This is the lower front cover of an equipment cabinet; each cabinet has two, so 600 a year. One technician must be able to take it off and put it back with a hand tool, without it falling when the screws are out.

Datum: x from the middle of the opening, z from the posts' feet, depth from the posts' front faces. The posts' edges are at x = ±477, and the next cover starts at z = 994.5.

Four M6 threaded seats lie 1.5 deep at x = ±444, z = 210 and 730. Two fixed pins at x = ±430, z = 985.5 point forward: 9 in diameter, with heads of 13 that lie 7.5 to 11.5 deep. Behind the cover's edges the posts have lips 19.5 deep. The cover carries only itself, in a dry room.

The seats lie 1.5 deep, so a 1.5 mm sheet of DC01 comes flush with the posts. It is 948 × 991.5, which leaves gaps of 3 at the sides and above.

All four edges are folded back 17. This stiffens the sheet and stops 2.5 short of the posts' lips.

The top fold does the hanging. It rests on the pins' 9 mm necks, and two slots of 16 × 5 let the heads stand up through it, so the cover can't tip forward. A head rises 2 above its neck, so lifting the cover 2.4 frees it, and the gap of 3 above allows that. The slots are longer than the heads need, for easy finding.

Four 8 mm holes give the M6 screws 1 mm of play each way. The blank is laser cut, folded and powder coated. It weighs about 12 kg, which one person can lift.

The part in FreeCAD (millimetres):

```python
"""Lower panel, lying on its face: y is the height above the floor, which is 120 more than the brief's z, and z is the brief's depth."""

import FreeCAD as App
import Part
from FreeCAD import Vector

WIDTH = 2120
BASE = 120
SEAM = 1113
GAP = 3
POST, CENTRE_POST = 70, 72
PANEL_T = 1.5
RETURN = 17
SCREW_IN, SCREW_PITCH = 30, 520
LOWER_SCREWS = 590
HANGER_IN = 44
HANGER_SLOT = (16, 5)
HANGER_SEAT = 9.5
HALF_W = WIDTH / 2
PANEL_W = HALF_W - POST - CENTRE_POST / 2 - 2 * GAP
LOWER = (BASE, SEAM - GAP / 2)


def rounded_block(l, w, deep, z, r):
    """A block standing on height z, its two bottom edges along y rounded."""
    block = Part.makeBox(l, w, deep, Vector(-l / 2, -w / 2, z))
    edges = [
        e
        for e in block.Edges
        if abs(e.CenterOfMass.z - z) < 1e-6 and abs(e.CenterOfMass.y) < 1e-6
    ]
    return block.makeFillet(r, edges)


def folded(l, w, deep, t):
    """A sheet on z = 0 with its two ends in x folded up at right angles."""
    outer = rounded_block(l, w, deep, 0, 2 * t)
    inner = rounded_block(l - 2 * t, w, deep, t, t)
    return outer.cut(inner)


def pan(l, w, deep, t):
    """A sheet on z = 0 with its four edges folded up."""
    sides = folded(l, w - 5 * t, deep, t)
    ends = folded(w, l - 5 * t, deep, t).rotated(Vector(0, 0, 0), Vector(0, 0, 1), 90)
    return sides.fuse(ends).removeSplitter()


def slot(x, y, z, length, width, depth):
    """A slot lying along x, centred on (x, y, z) and running depth towards -y."""
    r = width / 2
    h = length / 2 - r
    a, b = Vector(x - h, y, z - r), Vector(x + h, y, z - r)
    c, d = Vector(x + h, y, z + r), Vector(x - h, y, z + r)
    outline = Part.Wire(
        [
            Part.LineSegment(a, b).toShape(),
            Part.Arc(b, Vector(x + h + r, y, z), c).toShape(),
            Part.LineSegment(c, d).toShape(),
            Part.Arc(d, Vector(x - h - r, y, z), a).toShape(),
        ]
    )
    return Part.Face(outline).extrude(Vector(0, -depth, 0))


wide = PANEL_W
span = LOWER
screws = LOWER_SCREWS

part = pan(wide, span[1] - span[0], RETURN, PANEL_T).translated(Vector(0, sum(span) / 2, 0))

screw_holes = [
    Part.makeCylinder(
        8 / 2,
        16,
        Vector(i * (wide / 2 - SCREW_IN), screws + j * SCREW_PITCH / 2, -8),
    )
    for i in (-1, 1)
    for j in (-1, 1)
]

# it hangs by these while its screws are out
hanger_slots = [
    slot(s * (wide / 2 - HANGER_IN), span[1], HANGER_SEAT, *HANGER_SLOT, PANEL_T)
    for s in (-1, 1)
]

result = part.cut(screw_holes + hanger_slots)
Part.show(result)
```
